- Finger-turned adjuster on a microscope's aperture drive. It swings a sleeve sideways so that the aperture moves about 0.35 mm each way, and the setting must stay when released.
- The sleeve pivots 92.5 mm from the knob's axis; the aperture lies 85.5 mm beyond the pivot.
- Datum: the point where the knob's axis meets the housing's Ø48 surface. Depths run inward.
- Housing, 304L: a radial Ø8 reamed hole, open underneath, so the knob hangs.
- An M3 set screw crosses the hole at depth 4 mm; its tip stops 2.8 mm from the knob's axis.
- Sleeve: its surface lies at depth 17 mm and rests on the knob. It has a slot 3 mm wide and 6 mm long, lengthwise, through its 3 mm wall. A sliding rod behind the wall must stay free.
- A spring plunger pushes the sleeve with 12 N at 45°: 8.5 N along the knob's axis, 8.5 N across it.
- Room air; 80 a year.

A small sideways movement that holds itself calls for an eccentric. The knob is turned in one piece from 17-4PH, which is harder than the 304L housing and so less likely to gall in it. The eccentric pin is then milled on its end.

- **Throw, 0.4 mm.** It moves the aperture by 0.37 mm each way (0.4 × 85.5/92.5).
- **Stem, Ø7.95 mm.** With friction of 0.15 its friction circle has a radius of 0.6 mm (0.15 × 4). The throw lies inside it, so the spring cannot turn the knob back.
- **Pin, Ø2.95 × 2.5 mm.** It runs in the 3 mm slot and ends 0.5 mm short of the sleeve's bore, clear of the rod.
- **Groove, Ø5.2 × 3.2 mm.** The set screw's tip stands in it without clamping, so the knob turns freely but cannot drop out.
- **Head, Ø30 × 12 mm.** It starts 1 mm off the housing, so it does not rub, and has 14 flutes for the fingers.

The model, in OpenSCAD:

```openscad
// Trim knob. Its eccentric pin runs in the sleeve's slot. The throw lies inside the stem's friction circle, so the setting stays.
// z = 0 is the datum on the housing's surface. z points out of the housing, so depths are negative; the knob is drawn head up, and hangs head down.

$fn = 126;
eps = 0.01;

PLAY = 0.05;
FLUTE_D = 8;
TRIM_BLOCK_D = 48;
TRIM_SLEEVE_D = 14;
TRIM_STEM_D = 8;
TRIM_PIN_D = 3;
TRIM_PIN_R = 4.5;
TRIM_THROW = 0.4;
TRIM_GROOVE_R = 20;
TRIM_STEM_END = (TRIM_SLEEVE_D - TRIM_BLOCK_D) / 2;

groove = TRIM_GROOVE_R - TRIM_BLOCK_D / 2;
groove_d = 5.2;
head_d = 30;
head_z0 = 1;
head_z1 = 13;
edge = 0.5;

module boss(d, z0, z1) {
    translate([0, 0, z0])
        cylinder(d = d, h = z1 - z0);
}

// The grip of a knob.
module flutes(d, z0, z1, count) {
    for (k = [0 : count - 1])
        rotate([0, 0, (k + 0.5) * 360 / count])
            translate([(d + FLUTE_D - 1) / 2, 0, 0])
                boss(FLUTE_D, z0 - eps, z1 + eps);
}

// The stem with its groove, and the head with its chamfered top.
module turned() {
    stem_r = (TRIM_STEM_D - PLAY) / 2;
    rotate_extrude()
        polygon([
            [0, TRIM_STEM_END],
            [stem_r, TRIM_STEM_END],
            [stem_r, groove - 1.6],
            [groove_d / 2, groove - 1.6],
            [groove_d / 2, groove + 1.6],
            [stem_r, groove + 1.6],
            [stem_r, head_z0],
            [head_d / 2, head_z0],
            [head_d / 2, head_z1 - edge],
            [head_d / 2 - edge, head_z1],
            [0, head_z1]
        ]);
}

module knob() {
    difference() {
        union() {
            turned();
            translate([0, TRIM_THROW, 0])
                boss(TRIM_PIN_D - PLAY, TRIM_PIN_R - TRIM_BLOCK_D / 2, TRIM_STEM_END + eps);
        }
        flutes(head_d, head_z0, head_z1, 14);
    }
}

knob();
```
